- The front shell of a robot's head, round a camera. It nods ±40° with the head.
- Datum: neck axis x = y = 0, y rearward, z above the floor. Nod axis: along x at z 1682.
- Rear shell: joint at y −16.25, where the head is 152 wide, from z 1654 to 1819.
- Inner frame: a 4 mm plate, front face y −18.25. Four 2.9 mm tapping screws come through it from behind at x ±52, z 1712 and 1785.
- Face plate: glued on at y −91; its edge is 142 wide, from z 1685 to 1812, and meets the shell with a rim 4 mm wide.
- Camera: 111 × 26 mm, centred at z 1766, reaching forward to y −97.
- Neck: standing up into the head from below; 98 wide and 70 deep at z 1612, 94 × 60 at z 1640, 82 × 54 at its top at z 1672.
- Indoors; no load but handling. 50 a year.

Nothing here carries load, so the shell is a 2.5 mm skin of PA12. It is printed from powder because it bulges between its two ends and has bosses inside.

No screw may show on the face, so all four come from behind. They enter Ø8 bosses with 2.3 mm pilot holes, 11 mm deep. The bosses run 62 mm forward and end 8 mm short of the front wall, so a 2 mm web ties each to the side wall; nothing else holds them.

At the front, a flat wall stays round an opening 120 × 90 mm. The camera passes through with 4.5 mm at each side, and of the 11 mm left beside the opening, the outer 4 mm are the glue face for the face plate's rim. The underside is cut away over 100 mm of width along the path that the neck takes when the head nods. The rear edge stops 0.2 mm short of the joint, half of a 0.4 mm seam.

The part in build123d (millimetres):

```python
"""Head front."""

import math
from bisect import bisect
from functools import cache
from itertools import accumulate
from build123d import *

NOD_Z = 1682
WALL = 2.5  # the shell's thickness
SEAM = 0.4
HEAD_MID = 1752
HEAD = [  # y from the neck, half width, bottom, top, fullness above and below
    (-98, 58, 1700, 1800, 2.8, 2.8),
    (-96, 66, 1692, 1807, 2.8, 2.8),
    (-91, 71, 1685, 1812, 2.8, 2.8),
    (-78, 75, 1665, 1818, 2.8, 2.7),
    (-58, 76.5, 1654, 1820, 2.8, 2.6),
    (-10, 76, 1654, 1819, 2.7, 2.6),
    (30, 68, 1664, 1809, 2.5, 2.4),
    (54, 49, 1688, 1790, 2.3, 2.2),
    (66, 20, 1724, 1767, 2, 2)]
FACE_Y = -91
PILOT_HOLE = 2.3  # for 2.9 tapping screws in plastic
HEAD_SPLIT, HEAD_SCREWS = -16.25, [(x, z) for x in (-52, 52) for z in (1712, 1785)]
CUT = Mode.SUBTRACT
FAR = 2000
ALONG_X = Plane.YZ  # sketch in y, z; depth in x


def both(v):
    return -v, v


def outline(corners):
    """A closed wire through corners (u, v), (u, v, radius) or (u, v, -chamfer)."""
    points, ends = [Vector(c[0], c[1]) for c in corners], []
    for k, (c, p) in enumerate(zip(corners, points)):
        a, b = (points[k - 1] - p).normalized(), (points[(k + 1) % len(points)] - p).normalized()
        r, half = c[2] if len(c) > 2 else 0, math.radians(a.get_angle(b)) / 2
        back = r / math.tan(half) if r > 0 else -r
        ends.append((p + a * back, p + (a + b).normalized() * (r / math.sin(half) - r) if r > 0 else None, p + b * back))
    edges = []
    for (start, middle, end), following in zip(ends, ends[1:] + ends[:1]):
        if middle is not None:
            edges.append(Edge.make_three_point_arc(start, middle, end))
        elif (end - start).length > 1e-6:
            edges.append(Edge.make_line(start, end))
        if (following[0] - end).length > 1e-6:
            edges.append(Edge.make_line(end, following[0]))
    return Wire(edges)


def prism(corners, a, b, plane=Plane.XY):
    return Solid.extrude(plane.offset(a) * Face(outline(corners)), plane.z_dir * (b - a))


def front_prism(corners, y0, y1):
    """Corners (x, z), drawn out along y."""
    return prism(corners, -y1, -y0, Plane.XZ)


def box(xs, ys, zs):
    return Solid.make_box(abs(xs[1] - xs[0]), abs(ys[1] - ys[0]), abs(zs[1] - zs[0]), Plane((min(xs), min(ys), min(zs))))


def rod(d, start, way, length):
    return Solid.make_cylinder(d / 2, length, Plane(start, z_dir=way))


def eased(rows, count):
    """Rows at even steps, on curves that pass through the given ones and never overshoot them."""
    steps = [math.hypot(b[0] - a[0], max(abs(v - u) for u, v in zip(a[1:], b[1:]))) for a, b in zip(rows, rows[1:])]
    rates = [[(v - u) / h for u, v in zip(a, b)] for a, b, h in zip(rows, rows[1:], steps)]
    slopes = [rates[0], *([2 * p * q / (p + q) if p * q > 0 else 0 for p, q in zip(a, b)] for a, b in zip(rates, rates[1:])), rates[-1]]
    out = []
    for i in range(count):
        s, k = i * sum(steps) / (count - 1), 0
        while k < len(steps) - 1 and s > steps[k]:
            s, k = s - steps[k], k + 1
        t, h = s / steps[k], steps[k]
        out.append([(1 + 2 * t) * (1 - t) ** 2 * a + t * (1 - t) ** 2 * h * p + t * t * (3 - 2 * t) * b + t * t * (t - 1) * h * q for a, b, p, q in zip(rows[k], rows[k + 1], slopes[k], slopes[k + 1])])
    return out


def oval(u0, u1, v0, v1, mid, above, below):
    """24 points round a superellipse that is widest at v = mid; fullness 2 is an ellipse, 6 nearly square."""
    points = []
    for way, high, n in ((1, v1 - mid, above), (-1, v0 - mid, below)):
        turns = [k * math.pi / 400 for k in range(401)]
        fine = [Vector((u0 + u1) / 2 + way * (u1 - u0) / 2 * math.copysign(abs(math.cos(t)) ** (2 / n), math.cos(t)), mid + high * abs(math.sin(t)) ** (2 / n)) for t in turns]
        run = [0, *accumulate((b - a).length for a, b in zip(fine, fine[1:]))]
        for s in (run[-1] * k / 12 for k in range(12)):
            i = bisect(run, s) - 1
            points.append(fine[i] + (fine[i + 1] - fine[i]) * ((s - run[i]) / (run[i + 1] - run[i])))
    return points


def smooth_skin(rows, section, plane, wall=0.0, closed=(False, False), count=14, seam=3):
    """A loft along the plane's normal through ovals; with wall, the room inside it, which runs past an open end."""
    rows = eased(rows, count)
    nets = [[Vector(p.X, p.Y, row[0]) for p in oval(*section(*row[1:]))] for row in rows]
    if wall:
        inner = []
        for k, net in enumerate(nets):
            before, after, moved = nets[max(k - 1, 0)], nets[min(k + 1, count - 1)], []
            for i, p in enumerate(net):
                along, rise = (net[(i + 1) % 24] - net[i - 1]).normalized(), after[i] - before[i]
                inward = Vector(-along.Y, along.X)
                slope = rise.dot(inward) / rise.Z
                moved.append(p + (inward - Vector(0, 0, slope)) * (wall / math.hypot(1, slope)))
            z = sum(p.Z for p in moved) / 24
            if k in (0, count - 1):
                z = net[0].Z + (wall if closed[k > 0] else -0.5) * (-1 if k else 1)
            inner.append([Vector(p.X, p.Y, z) for p in moved])
        nets = inner
    return Solid.make_loft([plane * Wire([Edge.make_spline(net[seam:] + net[:seam], periodic=True, parameters=list(range(25)))]) for net in nets])


@cache
def head_skin(wall=0.0):
    return smooth_skin([(-y, *rest) for y, *rest in reversed(HEAD)], lambda w, z0, z1, above, below: (-w, w, z0, z1, HEAD_MID - (1820 - z1) / 8, above, below), Plane.XZ, wall, (True, True), 18)


def tapping_boss(at, way, reach=150):
    """A boss that takes a 2.9 tapping screw, and its pilot hole."""
    at, way = Vector(at), Vector(way).normalized()
    return rod(8, at, way, reach), rod(PILOT_HOLE, at - way, way, 12)


def shell(outer, room, posts=(), cuts=()):
    """Feature: a skin less its room, with posts left standing in the room."""
    add(outer)
    add(room.cut(*(post for post, _ in posts)) if posts else room, mode=CUT)
    for tool in [*(hole for _, hole in posts), *cuts]:
        add(tool, mode=CUT)


def ahead(y):
    return box(both(FAR), (-FAR, y), both(FAR))


def neck_sweep():
    """The room that the neck needs as the head nods."""
    edge = [(35 * math.cos(t) + d * math.sin(t), NOD_Z + 35 * math.sin(t) - d * math.cos(t)) for t in [math.radians(41)] for d in (22, 110)]
    return prism([*edge, *((-y, z) for y, z in reversed(edge))], *both(50), ALONG_X)


@cache
def make_head_front():
    bosses = [tapping_boss((x, HEAD_SPLIT - 2, z), (0, -1, 0), 62) for x, z in HEAD_SCREWS]
    webbed = [(post + box((x, 2 * x), (-80, HEAD_SPLIT - 4), (z - 1, z + 1)), hole) for (post, hole), (x, z) in zip(bosses, HEAD_SCREWS)]
    with BuildPart() as front:
        shell(head_skin() & box(both(FAR), (FACE_Y, HEAD_SPLIT - SEAM / 2), (0, FAR)), head_skin(WALL) - ahead(FACE_Y + WALL), webbed, [neck_sweep()])
        add(front_prism([(x, z, 26) for x, z in ((-60, 1706), (60, 1706), (60, 1796), (-60, 1796))], -120, FACE_Y + WALL + 0.5), mode=CUT)
    return front.part


result = make_head_front()
```
